On a crop-spraying drone, a removable cover closes a 120 mm round opening in the top frame plate and carries the flight controller, an 85 g case of 48 × 72 mm (x by y) centred on the opening on a soft pad. Six M3 nuts are fixed in the frame plate on a 68 mm radius, at 30 degrees from x and every 60 degrees on, and three bundles of leads come up through rubber grommets made for a 2 mm panel: one for a 20 mm hole with a 25 mm flange, two for 12 mm holes with 16 mm flanges. Other electronics begin 86 mm from the centre, some spray mist may get in, and 150 are needed a year.

The grommets set the thickness at 2 mm. I choose 7075, laser cut and anodised: it gives the controller's gyroscopes a firm base and resists the mist.

The outline has twelve sides, 74 mm from the centre to each flat. That laps the frame plate by 14 mm all round and leaves 4.3 mm of metal outside each 3.4 mm screw hole, while staying clear of the electronics at 86 mm.

The lead holes have to miss both the controller and the edge of the opening below. The 20 mm hole is at (-46, -4), and its flange reaches 58.7 mm from the centre, just inside the 60 mm radius. The 12 mm holes at (42, -29) and (-18, -48) reach 59.0 and 59.3 mm. The tightest flange is still 4 mm from the controller's case. With six screws out and the leads unplugged, plate and controller lift off together.

CAD program (CadQuery, mm):

```python
"""Access plate."""

import math
import cadquery as cq

VALLEYS = (30, 90, 150, 210, 270, 330)  # the six screws, in degrees from x
CLEAR = {3: 3.4, 4: 4.5}
GROMMET, SMALL_GROMMET = (20, 15, 25), (12, 8, 16)  # hole, bore and flange
PLATE_T = 2
ACCESS_R = 74
ACCESS_SCREW_R = 68
THROTTLE_HOLE = (-46, -4)
SUPPLY_HOLE = (42, -29)
VIDEO_HOLE = (-18, -48)


plate = (
    cq.Workplane("XY")
    .transformed(rotate=(0, 0, 15))
    .polygon(12, 2 * ACCESS_R / math.cos(math.radians(15)))
    .extrude(PLATE_T)
    .edges("|Z")
    .fillet(6)
    .faces(">Z")
    .workplane(origin=(0, 0, PLATE_T))
    .polarArray(ACCESS_SCREW_R, VALLEYS[0], 360, len(VALLEYS))
    .hole(CLEAR[3])
    .pushPoints([THROTTLE_HOLE])
    .hole(GROMMET[0])
    .pushPoints([SUPPLY_HOLE, VIDEO_HOLE])
    .hole(SMALL_GROMMET[0])
)

result = plate
```
